A hand-folded drone arm swings 90° on this pivot, outdoors in spray mist. Measure along the pivot from the middle of a 12 mm fork. One ear is bored 6 mm as far as 7.5 mm out, then threaded M5 x 0.8; the other is bored 9.5 mm. Between them turns a tongue with a 6.1 mm bore, widened for springs from its face on the threaded side to 1.4 mm from the middle. Springs push it with 1.1 kN toward the plain ear, where its face lies 5.4 mm out behind a 9 mm washer, 0.5 mm thick. The pivot must hold that push and keep its place as the washer rubs on it. Thrust loads it crosswise with 1.4 kN. A sleeve with a 37.9 mm bore, its axis 10 mm above the pivot, slides over everything. Yearly need: 1,200.

One ear has a thread and the other only a bore, so the pin is a shoulder screw. The springs' push then returns through the pin to the same ear and doesn't spread the fork. Stainless 303 turns well and withstands the mist.

The 5.95 mm shank seats 7.5 mm out, so both shear planes lie on full metal: 1,400 / 2 / 27.8 = 25 MPa on average. Bending weighs more, since the tongue bears only beyond its springs, about 2 mm from the middle toward the head. With the ears bearing at 6.75 and 8.7 mm, it is at most 1,400 × 8.75 × 6.7 / 15.45 = 5,310 N mm, or 5,310 / 20.7 = 257 MPa. The springs' pull adds 1,100 / 27.8 = 40 MPa. The 9.45 mm head bears on the washer at 5.9 mm. The head ends at 11.4 mm and the tip at 14 mm, both chamfered, which keeps them inside the sleeve.

Rubbing tries to unscrew it, so it is set at 3.5 N m with thread locker, by a 4 mm hexagon 3 mm deep. That puts about 3.5 / (0.2 × 0.005) = 3.5 kN through the 3.8 mm neck behind the thread, or 310 MPa before torsion. About 1.9 N m of the setting twists the neck: 16 × 1,900 / (π × 3.8³) = 176 MPa, and together √(310² + 3 × 176²) = 435 MPa. Ordinary cold-drawn 303 is sure of only about 400 MPa, so the bar must be cold drawn to a yield strength of at least 500 MPa, and the setting needs a test.

The part in OpenSCAD (millimetres):

```openscad
// Hinge pin.

$fn = 96;

LEAD_IN = 0.4;
TONGUE_W = 10.8;
PIN_D = 6;
PIN_HEAD_D = 9.5;
PIN_FIT = 0.05;
PIN_TOP = 11.4;
PIN_SEAT = -7.5;
PIN_TIP = -14;
PIN_THREAD = 5;
PIN_NECK_D = 3.8;
PIN_NECK_L = 1.3;
PIN_KEY = 4;
PIN_KEY_DEPTH = 3;
PIN_CHIP_ROOM = 0.5;
THRUST_T = 0.5;
PIN_HEAD = TONGUE_W / 2 + THRUST_T;
eps = 0.01;

// A profile of [length, diameter] points, revolved about Z.
module turned(points) {
    rotate_extrude()
        polygon([for (p = points) [p[1] / 2, p[0]]]);
}

PIN_SHANK = PIN_D - PIN_FIT;
PIN_COLLAR = PIN_HEAD_D - PIN_FIT;
PIN_SKIN = [
    [PIN_TIP, PIN_NECK_D],
    [PIN_TIP + (PIN_THREAD - PIN_NECK_D) / 2, PIN_THREAD],
    [PIN_SEAT - PIN_NECK_L, PIN_THREAD],
    [PIN_SEAT - PIN_NECK_L, PIN_NECK_D],
    [PIN_SEAT, PIN_NECK_D],
    [PIN_SEAT, PIN_SHANK],
    [PIN_HEAD, PIN_SHANK],
    [PIN_HEAD, PIN_COLLAR - 0.6],
    [PIN_HEAD + 0.3, PIN_COLLAR],
    [PIN_TOP - LEAD_IN, PIN_COLLAR],
    [PIN_TOP, PIN_COLLAR - 2 * LEAD_IN],
];

module pin() {
    difference() {
        turned(concat([[PIN_TIP, 0]], PIN_SKIN, [[PIN_TOP, 0]]));

        // Hex key socket
        translate([0, 0, PIN_TOP - PIN_KEY_DEPTH])
            cylinder(r = PIN_KEY / 2 / cos(30), h = PIN_KEY_DEPTH + eps, $fn = 6);

        // Chip room below the socket
        translate([0, 0, PIN_TOP - PIN_KEY_DEPTH - PIN_CHIP_ROOM])
            rotate([0, 0, 180 / $fn])
                cylinder(d = PIN_KEY, h = PIN_CHIP_ROOM + eps);
    }
}

pin();
```
